In the slip clutch of a toy's gearbox, a coil spring 3.2 mm across, of 0.25 mm wire, pushes a loose gear along a nylon shaft with 0.5 N, rising to about 0.6 N as the clutch slips, and something at the shaft's far end has to hold the spring back. From the shoulder where the spring ends, the shaft is 1.7 mm across for 1.3 mm and then continues as a 1.5 mm pivot, and the gearbox wall stands 1.6 mm from the shoulder, in a well that narrows to 4.75 mm across. The assembly turns at 500 rpm inside the closed, greased gearbox; 200,000 are made a year, and the spring's fitted length depends on this part staying exactly where it is put.

The force is small and the room is short, so a plain ring pressed on the shaft is enough; a clip would need a groove in a 1.7 mm nylon shaft. Acetal is stiff, creeps little and slides well if it touches the wall.

The hole is 1.64 mm, 0.06 mm under the seat, and the ring is pushed on until it meets the shoulder. The shoulder, not the press, then sets the spring's length. A 0.1 mm chamfer at the hole starts it straight.

The ring is 3.6 mm across, 0.2 mm beyond the spring all round, so the end coil is fully carried. Its 1.4 mm length uses the whole seat and leaves 0.2 mm to the wall. In the well there is almost 0.6 mm round the rim, enough for the stub of a gate on its side.

The part in build123d (millimetres):

```python
"""Spring cap. Pressed against the shoulder of the nylon shaft; the spring bears on z = 0, and the gearbox wall stands close behind it."""

from build123d import *

UP = (Align.CENTER, Align.CENTER, Align.MIN)
PRESS = 0.04
PINION_SEAT_D = 1.7
SPRING_CAP_D = 3.6
SPRING_CAP_H = 1.4

with BuildPart() as cap:
    Cylinder(SPRING_CAP_D / 2, SPRING_CAP_H, align=UP)
    Hole((PINION_SEAT_D - 1.5 * PRESS) / 2)
    chamfer(cap.edges().group_by(Axis.Z)[0].sort_by(SortBy.RADIUS)[0], 0.1)

result = cap.part
```
